The strut above a wind tunnel model has two horizontal plates joined by a central member. It carries the model and draws air out of it.

- The plates' facing sides are 244 mm apart. Each has a 100 mm port on the common axis, and the air path must not narrow.
- Four hot air pipes, 35 mm outside and at 538 °C, pass at (±26, ±70) mm from the axis. The member must not touch them.
- Bending: 0.5 kN m from the model's offset, tilt and wind.
- Torque: 2.4 kN m if the model is blocked while the yaw drive pushes.
- Jet lift: 3 kN upward.
- Cool air flows inside at 0.3 bar suction.
- Make one a year.

The hot pipes' nearest sides lie 57.2 mm from the axis, and the bore has to be 100 mm. So the member must fit between radii of 50 and 57 mm. A round tube of 108 × 4 mm does, with 3.2 mm of air to each pipe.

Torque is the hardest load. The section modulus is 32,800 mm³, and twice that in torsion, so 2.4 kN m gives 37 MPa of shear, and 0.5 kN m of bending adds 15 MPa. Lift of 3 kN over the wall's 1,307 mm² is 2 MPa.

Stainless 304 keeps enough strength beside the hot pipes and does not scale. The tube is sawn square to 244 mm and stands between the plates.

The outside is hard to reach once the pipes are in place. The 100 mm bore lets both ends be welded from within.

The model, in CadQuery:

```python
"""Strut duct."""

import cadquery as cq

SKIM = 1  # taken off a seat after welding
STRUT_PIPE = (108, 4)
STRUT_H = 283
STRUT_PLATE_T = 20
STRUT_SEAT = STRUT_PLATE_T - SKIM
STRUT_TOP_Z = STRUT_H - STRUT_SEAT
STRUT_PIPE_L = STRUT_TOP_Z - STRUT_PLATE_T


def pipe(size, length):
    return cq.Workplane("XY").circle(size[0] / 2).circle(size[0] / 2 - size[1]).extrude(length)


result = pipe(STRUT_PIPE, STRUT_PIPE_L)
```
